Make the seal between the door and chamber of a laboratory vacuum oven, where the chamber's rim is 305 mm square inside, 3.4 mm wide, rounded 1.2 mm at its edges and at an estimated 170 °C. The seal sits in a door groove on the rim's middle line, 308.4 mm square with 10 mm corners, 5 mm deep, 14 mm wide at the mouth and 15.4 mm at the floor. A clamp force of up to 4 kN starts the seal and full vacuum presses with 9.4 kN; there is no metal stop, the seal alone absorbs errors between door and rim from top to bottom, users renew it by hand, and 400 are needed a year.

Silicone suits a rim at 170 °C and is soft enough to follow its errors. The ring is cut in one piece from 8 mm sheet with a steel-rule die, so it has no splice to leak and needs no mould. That asks for a plain rectangular section and round corners.

It is 15 mm wide, 1 mm more than the groove's mouth, so the groove holds it without glue and a hand can still pull it out. Of its 8 mm thickness, 3 mm stands out of the groove. Full vacuum loads it with 9,400 / (4 x 308) = 7.6 N/mm. At 50 Shore A that should squeeze it by about a quarter, an estimate to be tested. A quarter is 2 mm, which leaves 1 mm between door and rim, so metal doesn't meet metal. The width also leaves about 5.8 mm of rubber on each side of the rim.

The model, in OpenSCAD:

```openscad
// Door gasket. 50 Shore A: the clamp, hard down, squeezes it by an eighth, full vacuum by a quarter.

$fn = 96;

BORE = 305;
WALL = 3.42;
GROOVE_R = 10;
GASKET_W = 15;
GASKET_T = 8;

module rounded_square(size, r) {
    offset(r = r)
        square(size - 2 * r, center = true);
}

// A square band with round corners, about its middle line.
module square_ring(middle, width, r) {
    difference() {
        rounded_square(middle + width, r + width / 2);
        rounded_square(middle - width, r - width / 2);
    }
}

linear_extrude(GASKET_T)
    square_ring(BORE + WALL, GASKET_W, GROOVE_R);
```
